A belt idler, 52 mm across its flanges and 26 wide, turns on a fixed 12 mm axle with a 2 mm spacer at each side. What carries it must slide along the belt inside a housing so that the belt can be tightened. From the axle's centre, the housing's floor is 52 below, its roof 36 above and its walls 33 to each side. An end plate lies 51 behind. Two M6 screws pass through this plate at axle height, 10 to each side of the middle, and pull; a third, 25 below the axle, pushes to lock. Clips hold the axle outside the carrier. The belt pulls forward with up to 1800 N. Each machine has three, which makes 600 a year. One of the three sits in the bridge's beam, where two ribs take the place of the housing's floor at the same height; they are 5 wide, with their centres 20 to each side of the middle.

The axle needs support at both sides and a web behind for the pulling screws, which makes a fork. It is milled from a 6061 block in two set-ups and anodised.

The fork stands on the housing's floor, so the floor sets the height and the screws only pull. It is 50 wide, which leaves 8 at each side for the clips. The slot is 30.3: idler, two spacers and 0.15 of play at each side.

The web is 16 thick, gives the M6 threads their full depth and clears the idler by 3. Its back stands 6 from the end plate, and that is the tightening travel. The lock screw bears on this same face, but 25 below the pull, so it tips the fork and lifts its nose, which the floor can't hold down. Only the heads of the pulling screws resist, with a lever of 5: at the full 1800 N of belt pull they hold against 1800 x 5 / (25 - 5) = 450 N, which an M6 screw gives at about 0.5 N m. So the designer of the end plates is asked to move the lock screw's hole up by 25 in all three, to axle height and midway between the pulling screws, whose 10 mm heads leave it 2 at each side. There it pushes in line with the pull and can't tip the fork. The fork is drawn to suit: between its two threads the web's back has 14 of flat face for the 6 mm screw.

Each 9.85 cheek takes 900 N. In the axle hole that is 900 / (12 x 9.85) = 8 MPa, and the 8 of metal ahead of the hole sees 6 MPa in shear.

CAD program (build123d, mm):

```python
"""Tension fork. Its origin is on the idler's axis."""

from build123d import *

X, Y, Z = Vector(1, 0, 0), Vector(0, 1, 0), Vector(0, 0, 1)
SIDES = (-1, 1)
HOUSING_FLOOR = 6
AXLE_W = 58
FORK_W = 50
FORK_GAP = 30
FORK_BACK = 45
FORK_WEB = 16
FORK_NOSE = 14
PULL_U = 10
END_PLAY = 0.15  # at each side of an idler and under each clip of its axle


def block(x, y, z, mode=Mode.ADD):
    """A box between two values on each axis."""
    with Locations(tuple(sum(r) / 2 for r in (x, y, z))):
        Box(*(abs(b - a) for a, b in (x, y, z)), mode=mode)


def boss(d, length, points, along=Z, mode=Mode.ADD):
    """Round bosses that start at the points."""
    with Locations(*(facing(p, along) for p in points)):
        Cylinder(d / 2, length, align=(Align.CENTER, Align.CENTER, Align.MIN), mode=mode)


def holes(d, depth, points, along=Z):
    boss(d, depth, points, along, Mode.SUBTRACT)


def facing(point, z, x=None):
    """A place at the point whose z axis lies along z."""
    return Plane(point, x or (Y if abs(z.X) > 0.9 else X), z).location


def about(size, middle=0):
    return middle - size / 2, middle + size / 2


floor = HOUSING_FLOOR - AXLE_W
with BuildPart() as fork:
    block(about(FORK_W), (-FORK_BACK, FORK_NOSE), (floor, FORK_NOSE))
    block(about(FORK_GAP + 2 * END_PLAY), (FORK_WEB - FORK_BACK, FORK_NOSE), (floor, FORK_NOSE), Mode.SUBTRACT)
    holes(12, FORK_W, [(-FORK_W / 2, 0, 0)], X)
    holes(6, FORK_WEB, [(s * PULL_U, -FORK_BACK, 0) for s in SIDES], Y)

result = fork.part
```
